Design the moving block that joins a customer's load, a drive nut and a ball guide. The datum is the centre of the guide block's top face.
- Guide block: 20 mm wide, 31.7 mm long over its screw heads. M3 threads, 2.8 mm deep, lie 7.5 mm across and 5 mm along from centre.
- Fixed walls beside the guide reach to 1.5 mm below the datum.
- Nut: axis 5.5 mm up, along the travel. Body 8.48 mm across and 12 mm long, including a flange 22 x 9 x 2.5 mm at the motor end. M2.5 screws 7.5 mm either side of the axis enter 3.6 mm beyond the flange. The 6 mm lead screw runs through the nut and out at both ends of the carriage.
- Before it is fixed, the carriage must be free to settle 0.1 mm either way across the guide.
- Load: four M3 on a 20 mm square, at least 5 mm of thread, on a face no more than 16 mm up.
- Both ends run against flat stops with up to 35 N; the guide must not touch them.
- It carries 50 N. 1,500 a year.

Length comes from the stops: at 32 mm the carriage covers the guide's 31.7 mm, so its own ends strike first. That is 0.15 mm to spare at each end, so it must be bolted down centred along the guide. It is milled from 6061 bar in three set-ups and anodised.

A recess 20.2 mm wide and 0.5 mm deep sits over the guide block. It leaves the 0.1 mm each way in which the nut can find the screw's line before the four screws are tightened.

The nut's body goes into an 8.5 mm bore, which alone positions it. The flange lies in a pocket 2.5 mm deep, flush with the end face, with 0.2 mm all round so that it does not compete with the bore.

The block is 14 mm high. That leaves 1.25 mm of metal between bore and guide, and 3.75 mm above the bore. The M3 heads sit in counterbores 3.8 mm deep, 0.8 mm below the load face. A 12 mm screw then enters the guide's thread by 2.3 mm of its 2.8 mm. The load's holes are 6.8 mm deep.

CAD program (OpenSCAD, mm):

```openscad
// Carriage. The origin is the middle of the underside, 0.5 below the brief's datum; the motor end is at -Y.

$fn = 96;
eps = 0.01;

WIDTH = 30;
AXIS_Z = 20;
LEAD_IN = 0.3;
M2_5 = [2.5, 0.45, 2.7, 4.5, 2.5, 2];
M3 = [3, 0.5, 3.4, 5.5, 3, 2.5];
RAIL_SEAT_Z = 4.5; // underside of the guide's rail; like AXIS_Z, a height above the underside of the whole stage
BLOCK_W = 20;
BLOCK_TOP = 10;
BLOCK_HOLE_X = 7.5;
BLOCK_HOLE_Y = 5;
CARRIAGE_L = 32;
CARRIAGE_H = 14;
CARRIAGE_EDGE = 0.6;
BLOCK_SEAT_W = BLOCK_W + 0.2; // leaves 0.1 each way, in which the screw centres the carriage before it is bolted down
BLOCK_SEAT_H = 0.5;
CARRIAGE_Z = RAIL_SEAT_Z + BLOCK_TOP - BLOCK_SEAT_H;
LOAD_SQUARE = 20;
LOAD_SINK_D = 3.8;
LOAD_HOLE = 6.8;
CARRIAGE_CBORE_D = 6;
CARRIAGE_CBORE_H = 3.8;
FLANGE_W = 22;
FLANGE_H = 9;
FLANGE_R = 3;
FLANGE_T = 2.5; // thickness
FLANGE_GAP = 0.2;
NUT_SEAT_D = 8.5;
NUT_SCREW_X = 7.5;
NUT_SCREW_HOLE = 5.3;

function pattern(x, y) = [for (p = [[1, 1], [-1, 1], [-1, -1], [1, -1]]) [p[0] * x, p[1] * y]];

BLOCK_HOLES = pattern(BLOCK_HOLE_X, BLOCK_HOLE_Y);
LOAD_HOLES = pattern(LOAD_SQUARE / 2, LOAD_SQUARE / 2);
NUT_HOLES = [[-NUT_SCREW_X, 0], [NUT_SCREW_X, 0]];

// The holes go down from z = 0.
module hole(d, depth) {
    translate([0, 0, -depth])
        cylinder(h = depth + eps, d = d);
}

module countersunk_hole(d, sink_d, depth) {
    sink = (sink_d - d) / 2; // 90 degrees
    hole(d, depth);
    translate([0, 0, -sink])
        cylinder(h = sink + eps, r1 = d / 2, r2 = sink_d / 2 + eps);
}

module rounded_rectangle(w, h, r) {
    offset(r = r)
        square([w - 2 * r, h - 2 * r], center = true);
}

module block(w, l, h) {
    translate([-w / 2, -l / 2, 0])
        cube([w, l, h]);
}

module carriage() {
    difference() {
        hull() {
            block(WIDTH, CARRIAGE_L, CARRIAGE_H - CARRIAGE_EDGE);
            block(WIDTH - 2 * CARRIAGE_EDGE, CARRIAGE_L - 2 * CARRIAGE_EDGE, CARRIAGE_H);
        }
        translate([0, 0, -eps])
            block(BLOCK_SEAT_W, CARRIAGE_L + 2 * eps, BLOCK_SEAT_H + eps);

        // the pattern of a size 9 block
        for (p = BLOCK_HOLES)
            translate([p[0], p[1], CARRIAGE_H]) {
                hole(M3[2], CARRIAGE_H + eps);
                hole(CARRIAGE_CBORE_D, CARRIAGE_CBORE_H);
            }
        for (p = LOAD_HOLES)
            translate([p[0], p[1], CARRIAGE_H])
                countersunk_hole(M3[0], LOAD_SINK_D, LOAD_HOLE);

        // the nut's seat, in the motor end
        translate([0, -CARRIAGE_L / 2, AXIS_Z - CARRIAGE_Z])
            rotate([90, 0, 0])
                translate([0, 0, -FLANGE_T]) {
                    linear_extrude(height = FLANGE_T + eps)
                        rounded_rectangle(FLANGE_W + 2 * FLANGE_GAP, FLANGE_H + 2 * FLANGE_GAP, FLANGE_R + FLANGE_GAP);
                    countersunk_hole(NUT_SEAT_D, NUT_SEAT_D + 2 * LEAD_IN, CARRIAGE_L);
                    for (p = NUT_HOLES)
                        translate(p)
                            hole(M2_5[0], NUT_SCREW_HOLE);
                }
    }
}

carriage();
```
